A thumb lever clamps our tracker's head to its tripod. I need the bolt that does the pulling, 500 a year. Heights are from the head's underside.

The head has three lugs, from 3 to 5.3 mm up, in a 22 mm mouth with a ceiling at 8.3 mm. Between the lugs is a 12.6 mm hole with three slots, 6.6 mm wide and reaching 20.6 mm across. The head is lowered over the bolt with the lever open. Swinging the lever 45° must then catch the lugs and pull down.

Below, a bronze nut with an M12 × 1.75 thread sits from 1 to 9 mm down. The lever's plate lies from 10.5 to 14.5 mm down, with a hexagon hole 8.1 mm across flats, and is held from below by an M4 screw and washer. With the lever open, three of the hexagon's corners point along the slots.

The thumb gives 40 N at 72 mm. Thread and lugs are greased, with friction about 0.11. The bolt is worked daily for years.

In a 45° swing an M12 × 1.75 thread moves only 0.22 mm, but it pulls hard: 2,900 N mm / (0.97 mm for the thread + 0.90 mm for the lobes) is about 1,500 N.

Three lobes, 6 mm wide on a 20 mm circle, drop through the slots with 0.6 mm of play. They are 2.5 mm thick, which leaves 0.5 mm under the ceiling, enough for the 0.22 mm lift on opening. Each takes 500 N about 2.15 mm from its root: 1,075 N mm / 6.25 mm³ = 172 MPa. They also slide under that load every day, so the bolt is 420 stainless, turned, milled and then hardened. A small radius under the lobes eases the stress at their root.

The lower end is a hexagon, 8 mm across flats, which carries the lever's torque without slip. It is 3.5 mm long in a 4 mm plate, so the M4 screw's washer clamps the plate and not the bolt's end.

The part in CadQuery (millimetres):

```python
"""Draw bolt. Its head is the pilot on which the tracker is set down and turned until it drops. The lever swings the lobes over the lugs, and the thread pulls them down. z = 0 lies 36 mm under the head's underside."""

import math
import cadquery as cq

PITCH = {2: 0.4, 2.5: 0.45, 3: 0.5, 4: 0.7, 5: 0.8, 6: 1, 8: 1.25, 12: 1.75}
RELIEF = {0.7: (1.2, 0.5), 1: (2, 0.7), 1.25: (2.5, 0.9), 1.75: (3, 1.2), 3.175: (5, 2.2)}  # a thread's relief by its pitch: width, depth
MOUNT_H = 18
SEAT_H = 18
LOCK_Z = 21.5
LOCK_T = 4
SEAT_TURNS = (105, 225, 345)
LOCK_TURN = 45
DRAW_THREAD = 12
DRAW_NECK = 3
DRAW_HEX = (8, 3.5)
DRAW_TAP = (4, 11)
LOBE_D, LOBE_W, LOBE_T, LOBE_CORNER = 20, 6, 2.5, 1.5  # the draw bolt's bayonet
LUG_SPAN = (3, 5.3)
LOBE_Z = MOUNT_H + SEAT_H + LUG_SPAN[1]
GRINDING_RELIEF = (2.5, 0.3, 0.6, 15)  # DIN 509-E: width, depth, radius, angle of the ramp


def at_z(z):
    """A level workplane on the bolt's axis."""
    return cq.Workplane("XY", origin=(0, 0, z))


def tap(body, z, d, depth):
    """A blind thread up from z, with the core hole three pitches deeper."""
    body = body.cut(at_z(z).circle(d / 2).extrude(depth))
    return body.cut(at_z(z).circle((d - PITCH[d]) / 2).extrude(depth + 3 * PITCH[d]))


def bayonet():
    """The draw bolt's three lobes as they lie on the bolt."""
    lobes = at_z(LOBE_Z).circle(DRAW_THREAD / 2).extrude(LOBE_T)
    for turn in SEAT_TURNS:
        lobe = at_z(LOBE_Z).box(LOBE_D, LOBE_W, LOBE_T, centered=(False, True, False))
        lobes = lobes.union(lobe.rotate((0, 0, 0), (0, 0, 1), turn - LOCK_TURN))
    lobes = lobes.intersect(at_z(LOBE_Z).circle(LOBE_D / 2).extrude(LOBE_T))
    return lobes.edges("|Z").filter(lambda edge: abs(edge.Center().y) > 0.01).fillet(LOBE_CORNER)


r, rim, pitch, shoulder, top = DRAW_THREAD / 2, LOBE_D / 2, PITCH[DRAW_THREAD], LOCK_Z + LOCK_T, LOBE_Z + LOBE_T
neck, tail = LOBE_Z - DRAW_NECK, shoulder - DRAW_HEX[1]

relief_w, relief_depth, relief_r, relief_angle = GRINDING_RELIEF
ramp = relief_depth / math.tan(math.radians(relief_angle))
relief_x = r - relief_depth
bend = relief_r * (1 - math.sqrt(0.5))
thread_w, thread_depth = RELIEF[pitch]
root = r - thread_depth

bolt = (
    cq.Workplane("XZ")
    .moveTo(0, top)
    .lineTo(rim - 1, top)
    .lineTo(rim, top - 1)
    .lineTo(rim, LOBE_Z)
    # grinding relief under the head
    .lineTo(relief_x + relief_r, LOBE_Z)
    .threePointArc((relief_x + bend, LOBE_Z - bend), (relief_x, LOBE_Z - relief_r))
    .lineTo(relief_x, LOBE_Z - relief_w + ramp)
    .lineTo(r, LOBE_Z - relief_w)
    .lineTo(r, neck)
    # thread: relief, crest and lead-in
    .lineTo(root, neck)
    .lineTo(root, neck - thread_w)
    .lineTo(r, neck - thread_w)
    .lineTo(r, shoulder + thread_depth)
    .lineTo(root, shoulder)
    .lineTo(0, shoulder)
    .close()
    .revolve(360, (0, 0, 0), (0, 1, 0))
)

bolt = bolt.cut(at_z(LOBE_Z).circle(LOBE_D).extrude(LOBE_T).cut(bayonet()))
bolt = bolt.union(at_z(tail).polygon(6, DRAW_HEX[0] / math.cos(math.radians(30))).extrude(DRAW_HEX[1]))
bolt = tap(bolt, tail, *DRAW_TAP)

result = bolt
```
